We need the left-hand support between a chair's seat and its tilt mechanism. Take the chair's centre plane, the column's axis and the lift socket's mouth as datum. The seat's underside is at height 92, with M6 threads 75 mm left of centre, 60 mm behind the axis and 140 mm ahead. In front, the part turns on a 9.8 mm cross pin 150 mm ahead at height 68. At the rear it rests on a plastic block, 20 long, 14 tall and 3 thick, centred 52 mm behind the axis at height 68. The block turns on its own pin and has to slide 0.7 mm fore and aft as the seat tilts 6 degrees. At both pins there is room from 43.6 to 47.5 mm left of centre. The part carries half of a 113 kg sitter, indoors. Yearly need: 20,000.

The seat needs a flat face on top and the pins need an upright wall, so the part is an angle folded from 3 mm S355 in a progressive die. The wall stands 44 to 47 mm from centre, inside the room at the pins. The flange reaches out to 88 mm and has 7 mm holes for the bolts.

The bolts lie only 8 and 10 mm from the supports, fore and aft, so the sitter's 555 N hardly bends the rail along its length. The wall is 38 mm deep round the pins and 18 mm between them.

The front hole is 10 mm. The rear slot is 23 × 14.2 mm: 1.5 mm free at each end of the block, well over the 0.7 mm it moves, and only 0.2 mm in height, so the seat doesn't rattle. The flange's outer corners are rounded to 8 mm.

The part in CadQuery (millimetres):

```python
"""Left rail."""

import cadquery as cq

SHEET = 3
PIN_HOLE = 10
SEAT_PIVOT = (150, 68)
COUPLING = (-52, 68)
RAIL_X = 44
RAIL_W = 46
RAIL_Z = 92
RAIL_SIDE = [(-80, RAIL_Z), (-80, 54, 10), (-34, 54, 6), (-18, 74, 10), (116, 74, 20), (134, 54, 10), (166, 54, 10), (166, RAIL_Z)]
RAIL_HOLES_X, RAIL_HOLES_Y = 75, (-60, 140)  # seat plate pattern 150 x 200
BLOCK = (20, 14)
BLOCK_PLAY = 0.2


def rounded(corners):
    """A polygon through (x, y) or (x, y, corner radius)."""
    points = [c[:2] for c in corners]
    shape = cq.Sketch().polygon(points + points[:1])
    for x, y, *radius in corners:
        if radius:
            shape = shape.reset().vertices(cq.selectors.NearestToPointSelector((x, y, 0))).fillet(radius[0])
    return shape.reset()


def make_right_rail():
    width = RAIL_X + RAIL_W - 2
    side = cq.Workplane("YZ").placeSketch(rounded(RAIL_SIDE)).extrude(width)
    pivot = cq.Workplane("YZ").center(*SEAT_PIVOT).circle(PIN_HOLE / 2).extrude(width)
    # for the slide block
    slot = (
        cq.Workplane("YZ")
        .center(*COUPLING)
        .rect(BLOCK[0] + 3, BLOCK[1] + BLOCK_PLAY)
        .extrude(width)
        .edges("|X")
        .fillet(1.5)
    )
    rail = (
        cq.Workplane("XZ")
        .moveTo(RAIL_X, 0)
        .vLineTo(RAIL_Z - 2 * SHEET)
        .tangentArcPoint((2 * SHEET, 2 * SHEET))
        .hLineTo(width)
        .vLineTo(RAIL_Z - SHEET)
        .hLineTo(RAIL_X + 2 * SHEET)
        .tangentArcPoint((-SHEET, -SHEET))
        .vLineTo(0)
        .close()
        .extrude(200, both=True)
        .intersect(side)
        .cut(pivot)
        .cut(slot)
    )
    return (
        rail.edges("|Z")
        .edges(">X")
        .fillet(8)
        .faces(">Z")
        .workplane(origin=(0, 0, RAIL_Z))
        .pushPoints([(RAIL_HOLES_X, y) for y in RAIL_HOLES_Y])
        .hole(7)
    )


result = make_right_rail().mirror("YZ")
```
